To mop along walls, a floor robot swings one mop drive sideways by 62°. A small gearmotor does it through this pinion and a toothed sector.

Heights are from the gearmotor's face.
- Shaft: 3 mm in diameter with a 0.5 mm flat, free from 2 to 10 mm.
- Sector of acetal: module 0.6, 20°, 90 teeth to the full circle, profile shift −0.3, from 5.6 to 10.0 mm. Its axis is 30.6 mm from the shaft's.
- Screw heads beside the shaft reach up to 3.3 mm, and a round well leaves a free radius of 6.6 mm.
- The motor turns at 50 rpm. It gives 0.06 N m in normal swings, and its clutch slips at 0.12 N m when the pad hits furniture.
- No lubrication after assembly.
- 40,000 a year.

The centre distance asks for 2 × 30.6 / 0.6 = 102 teeth in all, so the pinion gets 12. That makes 7.5 to 1, and the 62° take about 1.5 s.

Twelve teeth would be undercut below a shift of (17 − 12) / 17 = 0.29. A shift of +0.3 avoids that and balances the sector's −0.3, so the distance stays as given.

When the clutch slips, the tooth force is 0.12 / 0.0036 = 33 N. On the sector's 4.4 mm, with a form factor of about 0.3, the root sees 42 MPa. That is close to what moist nylon takes, and holds only because the clutch caps it; normal swings give half. The form factor counts on rounded roots, though: from sharp corners, a tooth so loaded would crack after repeated hits. So each root corner has a radius of 0.2 mm, which still clears the sector's tips. PA6 runs quietly on the acetal sector.

The pinion is 4.6 mm long, from 5.4 to 10.0 mm, so it covers the sector's whole width and clears the screw heads by 2.1 mm. Its D-shaped bore is 0.05 mm smaller than the shaft and is simply pressed on, with a lead-in at its lower end.

The model, in build123d:

```python
"""Swing pinion. Its lower end is at z = 0, which is 5.4 mm above the gearmotor's face."""

import math
from build123d import *

DRAFT = 1.0
MODULE = 0.6
PINION_TEETH = 12
SHIFT = 0.3
BACKLASH = 0.1
PINION_FACE = 4.6
SHAFT_FLAT = 0.5
ROOT_R = 0.2  # in the corners between the teeth


def sin(degrees):
    return math.sin(math.radians(degrees))


def cos(degrees):
    return math.cos(math.radians(degrees))


def tan(degrees):
    return math.tan(math.radians(degrees))


def polar(radius, degrees, centre=(0, 0)):
    return centre[0] + radius * cos(degrees), centre[1] + radius * sin(degrees)


def outline(*corners, r=0):
    """A polygon; a third number at a corner is its own radius."""
    with BuildSketch() as sketch:
        Polygon(*[c[:2] for c in corners], align=None)
        for c in corners:
            if radius := c[2] if len(c) > 2 else r:
                fillet(sketch.vertices().sort_by_distance((*c[:2], 0))[0], radius)
    return sketch.face()


def oblong(x0, x1, y0, y1, r=0):
    return outline((x0, y0), (x1, y0), (x1, y1), (x0, y1), r=r)


def disc(d, at=(0, 0)):
    with BuildSketch() as sketch:
        with Locations(at):
            Circle(d / 2)
    return sketch.face()


def gear(teeth, shift, phase=0, count=None, module=MODULE, tip=None):
    """Involute teeth at 20 degrees, the first at phase. With count, a sector of so many teeth."""
    pitch = module * teeth / 2
    base, tip, root = pitch * cos(20), tip or pitch + module * (1 + shift), pitch - module * (1.25 - shift)
    involute = lambda r: math.sqrt((r / base) ** 2 - 1) - math.acos(base / r)
    half = lambda r: math.degrees((module * (math.pi / 2 + 2 * shift * tan(20)) - BACKLASH / 2) / (2 * pitch) + involute(pitch) - involute(max(r, base)))
    foot = max(base, root)
    flank = (foot, (foot + tip) / 2, tip)
    step, span = 360 / teeth, ((count or teeth) - 1) * 360 / teeth
    with BuildLine() as tooth:
        for side in (-1, 1):
            ThreePointArc(*[polar(r, side * half(r)) for r in flank])
            if root < foot:
                Line(polar(root, side * half(foot)), polar(foot, side * half(foot)))
        Line(polar(tip, -half(tip)), polar(tip, half(tip)))
    with BuildLine() as gap:
        Line(polar(root, half(foot)), polar(root, step - half(foot)))
    edges = [e.moved(Rot(0, 0, k * step)) for k in range(count or teeth) for e in tooth.edges() + gap.edges()[: k + 1 != count]]
    if count:
        edges += [Edge.make_line((0, 0), polar(root, a)) for a in (-half(foot), span + half(foot))]
    return Face(Wire(edges)).moved(Rot(0, 0, phase))


def drawn(face, z0, z1, draft=DRAFT):
    """The sketch at z0, drawn to z1 and leaning in by the draft."""
    body = Solid.extrude(face.moved(Pos(0, 0, z0)), (0, 0, z1 - z0))
    if draft:
        body = body.draft([f for f in body.faces() if abs(f.normal_at().Z) < 0.01], Plane((0, 0, z0), z_dir=(0, 0, z1 - z0)), draft)
    return body


def blended(*sections):
    """A ruled loft through (sketch, z)."""
    return Solid.make_loft([face.outer_wire().moved(Pos(0, 0, z)) for face, z in sections], ruled=True)


def pad(face, z0, z1, draft=DRAFT):
    add(drawn(face, z0, z1, draft))


def pocket(face, z0, z1, draft=DRAFT):
    add(drawn(face, z0, z1, draft), mode=Mode.SUBTRACT)


def cut(*bodies):
    add(list(bodies), mode=Mode.SUBTRACT)


def d_shaft(d, by=0.0):
    """The section of a motor's shaft with its flat, or of a bore that is so much smaller."""
    return (disc(d - by) & oblong(-d, d, -d, (d - by) / 2 - SHAFT_FLAT)).face()


def d_seat(d, z0, z1):
    """A bore that is pressed on a motor's D shaft, with a lead-in at z0."""
    pocket(d_shaft(d, 0.05), z0, z1, 0)
    cut(blended((d_shaft(d, -0.45), z0), (d_shaft(d, 0.05), z0 + math.copysign(0.3, z1 - z0))))


with BuildPart() as part:
    pad(gear(PINION_TEETH, SHIFT, 180 / PINION_TEETH), 0, PINION_FACE, 0)
    root = MODULE * (PINION_TEETH / 2 - 1.25 + SHIFT)
    fillet([e for e in part.edges().filter_by(Axis.Z) if math.hypot(e.center().X, e.center().Y) < root + 0.01], ROOT_R)  # before the bore, whose edges stay sharp
    d_seat(3, 0, PINION_FACE)  # the D shaft of an N20 gearmotor

result = part.part
```
